We need the back half of a hand-held toy transmitter, 200,000 a year. It closes the housing and holds three AAA cells (10.5 x 44.5 mm). Datum: the table it lies on, below the middle of a round well in the front half, sticks toward +y.

- Front case: 132 x 93 mm outline, ends 20.5 mm up, with a rebate 1 mm wide and 1.65 mm deep inside its edge. The well's underside is 13.6 mm up. A groove 1.2 mm wide runs down each side at y = 8.4, is 0.4 mm deep at the joint and runs on into this half.
- Circuit board: 11.9 to 13.5 mm up. Screws of 2.2 x 8 mm pass through it into the front case at (±53, 12) and (±35.5, -30).
- Power switch on the board at (0, 40), pressed with about 2 N; buzzer at (-47, -16).
- Battery door: 54 x 37 x 1.5 mm, two tabs at x = ±13 on its -y edge, screw at (0, 23.5) in an ear 3.3 mm deep.
- Contacts: 0.3 mm plates, 9 and 20 mm wide, at both cell ends. Springs, 4.5 mm long under load, push with about 5 N per cell; tongues at the cells' other ends rise 1 mm. A lead runs from each 9 mm plate to the board.

Thumbs and falls load it.

Height is tight under the well, so the cells lie side by side in a bay whose ceiling is at 12.35 mm. With a 1 mm roof it ends 0.25 mm below the well. Low ridges keep the cells apart.

The case is moulded in ABS with 2 mm walls, and its back rounds in toward the palms, where they thin to 1.6 mm. A lip 1.5 mm high enters the front's rebate with 0.1 mm of play and aligns the halves.

Four wells sink the screw heads to 10.7 mm. From there an 8 mm screw passes the board and still bites 5.2 mm into the front case. A slim post ends under the power switch, so the thumb's push goes into the back and doesn't bend the board.

The contacts' top edges press into slots 2 mm deep, open toward the door, so the bay needs no slides. The door's recess is 2.2 mm longer than its play requires, which lets the tabs slide in. Nine 2 mm holes let the buzzer out.

The part in FreeCAD (millimetres):

```python
"""Rear case."""

import math
import FreeCAD as App
import Part
from FreeCAD import Vector

PLAY = 0.1
WALL = 2
FACE, SPLIT, BEVEL, LIP = 28, 20.5, 5, 1.5
CASE = [(30.3, -36, 25), (69, -55.4, 17.2), (58.2, 47, 15), (32.5, 47, 14), (22.9, 41.2, 1.5), (17.8, 46.3, 11), (6, 48.3, 10), (0, 50.3, 12)]
BACK = [(0.15, 13), (1.4, 7.5), (4.5, 2.6), (9, 0)]  # the back rounds in: inset, height
POWER_Y = 40
GROOVE_Y, GROOVE_W, RECESS = 8.4, 1.2, 0.6
TX_BOARD_Z = 11.9
CASE_SCREWS = [(53, 12), (35.5, -30)]
TX_SCREW_L = 8
TX_PILOT = 1.75
TX_CLEAR = 2.5
TX_BOSS_D = 5
TX_HEAD = 4.6
AAA_L, AAA_PITCH, AAA_Z = 44.3, 11, 6.85  # IEC LR03
BAY_W, BAY_TOP, BAY_WALL, DOOR_T = 33.6, 12.35, 1.4, 1.5  # battery bay and door
DOOR_L, DOOR_W, DOOR_SLIDE, DOOR_TAB, DOOR_TAB_X, DOOR_SCREW_Y, DOOR_EAR = 54, 37, 2.2, 7, 13, 23.5, 3.3
STRIP = 0.3
CONTACT_W = 9
CONTACT_GRIP = 2
LEAF_TIP = 1.6
LEAF_ANGLE = 30
LEAF_R = 4 * STRIP
LEAF_RISE = LEAF_R * (1 - math.cos(math.radians(LEAF_ANGLE))) + LEAF_TIP * math.sin(math.radians(LEAF_ANGLE))
SPRING_L = 4.5
BAY_L = AAA_L + SPRING_L + LEAF_RISE + 2 * STRIP
BUZZER_AT, SOUND_HOLE_D = (-47, -16), 2


def peg(d, z0, z1, draft=1):
    """A round boss or core pin, d across at z0, that narrows toward z1."""
    if not draft:
        return Part.makeCylinder(d / 2, z1 - z0, Vector(0, 0, z0))
    return Part.makeCone(d / 2, d / 2 - (z1 - z0) * math.tan(math.radians(draft)), z1 - z0, Vector(0, 0, z0))


def outline(corners, inset=0, z=0):
    """A wire through corners (x, y, radius), given anticlockwise, with every side moved in by inset."""
    points, rounds = [Vector(x, y, z) for x, y, _ in corners], []
    for k, (_, _, radius) in enumerate(corners):
        come, go = (points[k] - points[k - 1]).normalize(), (points[(k + 1) % len(points)] - points[k]).normalize()
        turn = math.atan2(come.cross(go).z, come.dot(go))
        inward = Vector(0, 0, 1).cross(come + go).normalize()
        corner, side = points[k] + inward * (inset / math.cos(turn / 2)), math.copysign(1, turn)
        radius = max(radius - side * inset, 0.1) if radius else 0
        reach = radius * math.tan(abs(turn) / 2)
        rounds.append((corner - come * reach, corner + inward * (side * radius * (1 / math.cos(turn / 2) - 1)), corner + go * reach))
    edges = []
    for before, (start, middle, end) in zip(rounds[-1:] + rounds, rounds):
        edges.append(Part.LineSegment(before[2], start).toShape())
        if start.distanceToPoint(end) > 1e-6:
            edges.append(Part.Arc(start, middle, end).toShape())
    return Part.Wire(edges)


def stack(corners, *levels, ruled=True):
    """A solid through the outline at levels (inset, z)."""
    return Part.makeLoft([outline(corners, inset, z) for inset, z in levels], True, ruled, False, 8)


def drafted(corners, z0, z1, draft=1):
    """The outline at z0, narrowing toward z1."""
    return stack(corners, (0, z0), (abs(z1 - z0) * math.tan(math.radians(draft)), z1))


def oblong(x0, x1, y0, y1, r=0):
    return [(x0, y0, r), (x1, y0, r), (x1, y1, r), (x0, y1, r)]


def block(w, l, z0, z1, r=0, draft=1):
    """A rib, pad or pocket, w by l at z0, that narrows toward z1."""
    return drafted(oblong(-w / 2, w / 2, -l / 2, l / 2, r), z0, z1, draft)


def across(width, *points):
    """A prism of that width along x through points (y, z)."""
    corners = [Vector(-width / 2, y, z) for y, z in points]
    return Part.Face(Part.makePolygon(corners + corners[:1])).extrude(Vector(width, 0, 0))


def both(*places):
    """Each place on the right, and its twin on the left."""
    return [(side * x, y) for x, y in places for side in (1, -1)]


def copies(shape, places):
    """The shape at each place (x, y)."""
    return [shape.translated(Vector(x, y, 0)) for x, y in places]


def flipped(corners):
    return [(-x, y, r) for x, y, r in corners[::-1]]


OUTLINE = CASE + flipped(CASE[:-1])


def side_groove(depth):
    """The grooves, right and left, as prisms of one section (x, z). They're shaped for the front case too; only what lies below SPLIT cuts this part."""
    edge = CASE[2][0] + (CASE[1][0] - CASE[2][0]) * (CASE[2][1] - GROOVE_Y) / (CASE[2][1] - CASE[1][1])
    points = [(37, FACE + 1), (37, FACE - depth), (edge - BEVEL - 0.25, FACE - depth), (edge - 0.45, FACE - BEVEL - 0.4), (edge - 0.4, SPLIT), (edge - 0.7, 8), (edge + 3, 8), (edge + 3, FACE + 1)]
    return [across(GROOVE_W, *points).rotated(Vector(0, 0, 0), Vector(0, 0, 1), -90 * side).translated(Vector(0, GROOVE_Y, 0)) for side in (1, -1)]


def rear_skin(inset=0):
    levels = [(inset + side, z + inset * (1 - z / BACK[0][1]) ** 2) for side, z in BACK]
    upper = stack(OUTLINE, (inset, SPLIT), levels[0])
    lower = stack(OUTLINE, *[(side - inset * (1 - z / BACK[0][1]) * 0.5, z) for side, z in levels], ruled=False)
    return upper.fuse(lower)


DOOR_SEAT = oblong(-DOOR_L / 2 - 0.2, DOOR_L / 2 + 0.2, -DOOR_W / 2 - 0.2, DOOR_W / 2 + DOOR_SLIDE + 0.2, 1)
EAR_SEAT = oblong(-4.25, 4.25, DOOR_SCREW_Y - 4.1, DOOR_SCREW_Y + 4.1 + DOOR_SLIDE, 2)
SCREW_SEAT = TX_BOARD_Z - 1.2  # heads of the case screws bear here


def lead_hole():
    """Opens the bay's end wall behind an end contact, for its lead."""
    return drafted(oblong(BAY_L / 2 - 0.3, BAY_L / 2 + 3, AAA_PITCH - 1.7, AAA_PITCH + 1.7), BAY_TOP + 1.1, BAY_TOP - 3.4, 3)


def both_ends(shape):
    """The shape, and its twin turned to the bay's other end."""
    return [shape, shape.rotated(Vector(0, 0, 0), Vector(0, 0, 1), 180)]


# screw wells and a post under the power switch
wells = copies(peg(TX_HEAD + 3, 0, TX_BOARD_Z), both(*CASE_SCREWS))
wells += copies(peg(2.6, 0, TX_BOARD_Z), [(0, POWER_Y)])
inside = rear_skin(WALL / 2)
posts = [well.common(inside) for well in wells]

lip = stack(OUTLINE, (WALL / 2 + 0.1, SPLIT), (WALL / 2 + 0.14, SPLIT + LIP))
lip = lip.cut(stack(OUTLINE, (WALL, SPLIT), (WALL - 0.02, SPLIT + LIP)))

case = rear_skin()
case = case.cut(side_groove(RECESS))
case = case.cut(rear_skin(WALL))
case = case.multiFuse(posts + [lip])
case = case.cut(copies(peg(TX_HEAD + 0.4, -0.1, SCREW_SEAT), both(*CASE_SCREWS)))
case = case.cut(copies(peg(TX_CLEAR, SCREW_SEAT, TX_BOARD_Z, 0), both(*CASE_SCREWS)))

# sound holes, in three staggered columns
pitch = 2 * 1.7
sound_holes = []
for column in (-1, 0, 1):
    shift = pitch / 4 if column == 0 else -pitch / 4
    for row in (-1, 0, 1):
        sound_holes.append((BUZZER_AT[0] + column * pitch * math.sqrt(3) / 2, BUZZER_AT[1] + row * pitch + shift))
case = case.cut(copies(peg(SOUND_HOLE_D, 0, WALL, 0), sound_holes))

# battery bay and the door's seat
case = case.multiFuse([stack(corners, (-1.4, 1), (-1.3, depth + 1.4)) for corners, depth in ((DOOR_SEAT, DOOR_T), (EAR_SEAT, DOOR_EAR))])
case = case.fuse(block(BAY_L + 2 * BAY_WALL + 0.2, BAY_W + 2 * BAY_WALL, DOOR_T, BAY_TOP + 1, 1.5, 0.6))
case = case.multiFuse(copies(peg(TX_BOSS_D, DOOR_EAR, DOOR_EAR + TX_SCREW_L + 1), [(0, DOOR_SCREW_Y)]))
case = case.cut([drafted(DOOR_SEAT, 0, DOOR_T), drafted(EAR_SEAT, 0, DOOR_EAR)])
case = case.cut(block(BAY_L + 0.26, BAY_W + 0.2, DOOR_T, BAY_TOP, draft=0.6))
case = case.cut(copies(peg(TX_PILOT + 0.06, DOOR_EAR, DOOR_EAR + TX_SCREW_L - 0.3, 0.5), [(0, DOOR_SCREW_Y)]))
# pockets for the door's tabs
case = case.cut(copies(block(DOOR_TAB + 0.8, 5.6, DOOR_T + 1.6, DOOR_T - 0.1, draft=0), both((DOOR_TAB_X, -DOOR_W / 2 - 1))))
# ridges between the cells
ridge = across(BAY_L - 12, (-2, BAY_TOP + 0.1), (-0.45, AAA_Z + 2.4), (0.45, AAA_Z + 2.4), (2, BAY_TOP + 0.1))
case = case.multiFuse(copies(ridge, [(0, AAA_PITCH / 2), (0, -AAA_PITCH / 2)]))
# the contacts' top edges are pressed into slots
case = case.multiFuse(both_ends(drafted(oblong(BAY_L / 2 - 1.4, BAY_L / 2 + 0.5, -BAY_W / 2 - 0.5, BAY_W / 2 + 0.5), BAY_TOP + 0.1, BAY_TOP - CONTACT_GRIP)))
for y, width in ((AAA_PITCH, CONTACT_W), (-AAA_PITCH / 2, CONTACT_W + AAA_PITCH)):
    slot = drafted(oblong(BAY_L / 2 - STRIP + 0.01, BAY_L / 2, y - width / 2 - PLAY / 2, y + width / 2 + PLAY / 2), BAY_TOP - CONTACT_GRIP, BAY_TOP, 0)
    case = case.cut(both_ends(slot))
case = case.cut(both_ends(lead_hole()))

result = case.removeSplitter()
Part.show(result)
```
